Please design the gear that takes the motor's speed down first in a micro servo. It spins on a fixed Ø1 steel pin at up to 4,300 rpm, either way. Its underside runs on a Ø2.2 boss (datum), and the next gear on the pin rests on it at 2.2 mm.

Toward +x, 5.8 mm away, is the motor's pinion: 9 teeth, module 0.2, 20°, shift 0.6, tip Ø2.38, from -0.1 to 1.5. The reduction is 49:9. Toward -x, 6.1 mm away, it drives a 39-tooth wheel, module 0.25, 20°, shift -0.25, tip Ø10, from 1.05 to 1.95, at 3.9:1. Below that wheel a Ø2 shaft stands on the same axis. The case wall is at radius 5.14.

Stall torque is 7 mN·m. The air may be damp, and there is a little grease. We build 500,000 servos a year with one each.

Loads are small on the wheel, 1.8 N on the motor's mesh at stall, so thinness matters more than strength there. The 49-tooth wheel is 0.8 mm thick, which keeps it 0.25 mm below the wheel that the gear drives. Its Ø10 tips pass the neighbouring Ø2 shaft with 0.1 mm to spare, so it cannot grow.

The 10-tooth pinion on top has tips of Ø3.12 and is 1.4 mm long, covering the whole 0.9 mm face of its mate. It needs that face: stall puts 6 N on its teeth and 52 MPa on the root of one that bears alone, and acetal yields at 65. Its end carries the next gear, so the whole piece is exactly 2.2 mm high.

I mould it in one piece of acetal, which runs on the hardened pin without a bush. The Ø1.03 bore gives 0.03 mm of play; more would open the centres of a module 0.2 mesh too far. Gate stubs lie in three wells, 0.3 mm deep, under the wheel.

The part in CadQuery (millimetres):

```python
"""First gear."""

import math
import cadquery as cq

UPPER_SEAM = 14.7
STACK_CENTRES = 6.1
MOTOR_CENTRES = 5.8
MESHES = [
    (0.2, 9, 49, 0.6, 1.19, 5, MOTOR_CENTRES),
    (0.25, 10, 39, 0.15, 1.56, 5, STACK_CENTRES),
    (0.3, 10, 30, 0.3, 1.9, 4.75, STACK_CENTRES),
    (0.4, 7, 22, 0.55, 1.95, 4.92, STACK_CENTRES),
]
PRESSURE_ANGLE, BACKLASH, ROOT_ROUND = 20, 0.1, 0.35  # backlash and height of the round root in modules
TIP_ROOM = 0.06  # under every tooth tip
WHEEL_FACE = [0.8, 0.9, 1.8, 3.5]  # first, second, third and output wheel
BOSS_H = 0.2
WHEEL_GAP = 0.25
WHEEL_Z = [UPPER_SEAM + BOSS_H + sum(WHEEL_FACE[:k]) + k * WHEEL_GAP for k in range(len(WHEEL_FACE))]
RUN = 0.03
GATES, GATE_CIRCLE_R, WELL_D, WELL_DEEP = 3, 2.8, 1.2, 0.3  # wells under the wheels hide the stubs of the gates
PIN_D = 1


def polar(r, angle):
    return r * math.cos(angle), r * math.sin(angle)


def involute(angle):
    return math.tan(angle) - angle


def gear_outline(module, teeth, shift, root, tip, first):
    """Involute teeth with round roots, between two radii; the first tooth points along the angle first."""
    pressure, pitch = math.radians(PRESSURE_ANGLE), math.tau / teeth
    base, foot = module * teeth / 2 * math.cos(pressure), root + ROOT_ROUND * module
    thick = (math.pi / 2 + 2 * shift * math.tan(pressure) - BACKLASH / 2) / teeth + involute(pressure)
    start = max(base, foot)
    flank = [(r, thick - involute(math.acos(base / r))) for r in (start + (tip - start) * (k / 4) ** 1.5 for k in range(5))]
    low, high = flank[0][1], flank[-1][1]
    outline = cq.Workplane("XY").moveTo(*polar(foot, math.radians(first) - low))
    for k in range(teeth):
        middle = math.radians(first) + k * pitch
        if base > foot:
            outline = outline.lineTo(*polar(base, middle - low))
        outline = (
            outline.spline([polar(r, middle - half) for r, half in flank[1:]], includeCurrent=True)
            .threePointArc(polar(tip, middle), polar(tip, middle + high))
            .spline([polar(r, middle + half) for r, half in flank[-2::-1]], includeCurrent=True)
        )
        if base > foot:
            outline = outline.lineTo(*polar(foot, middle + low))
        outline = outline.threePointArc(polar(root, middle + pitch / 2), polar(foot, middle + pitch - low))
    return outline.close()


def pinion_outline(mesh, toward):
    """A tooth points toward the wheel that it drives."""
    module, teeth, _, shift, tip, wheel_tip, centres = MESHES[mesh]
    return gear_outline(module, teeth, shift, centres - wheel_tip - TIP_ROOM, tip, toward)


def wheel_outline(mesh, toward):
    """A gap faces the pinion; the shift is what the centres leave over."""
    module, small, teeth, small_shift, small_tip, tip, centres = MESHES[mesh]
    pressure = math.radians(PRESSURE_ANGLE)
    working = math.acos(module * (small + teeth) / 2 * math.cos(pressure) / centres)
    shift = (involute(working) - involute(pressure)) * (small + teeth) / 2 / math.tan(pressure) - small_shift
    return gear_outline(module, teeth, shift, centres - small_tip - TIP_ROOM, tip, toward + 180 / teeth)


mesh = 0
toward_pinion = 0
top = WHEEL_Z[2]
bore = PIN_D + RUN

high = top - WHEEL_Z[mesh]
wheel = wheel_outline(mesh, toward_pinion).extrude(WHEEL_FACE[mesh])
pinion = (
    pinion_outline(mesh + 1, 0 if mesh == 1 else 180)
    .extrude(high - WHEEL_FACE[mesh])
    .translate((0, 0, WHEEL_FACE[mesh]))
)
well = cq.Solid.makeCone(WELL_D / 2 + WELL_DEEP, WELL_D / 2, WELL_DEEP)
wells = cq.Workplane("XY").polarArray(GATE_CIRCLE_R, 0, 360, GATES).eachpoint(lambda loc: well.moved(loc))

gear = (
    wheel.union(pinion)
    .faces("<Z")
    .workplane(origin=(0, 0, 0))
    .cskHole(bore, bore + 0.2, 90)
    .cut(wells)
)

result = gear
```
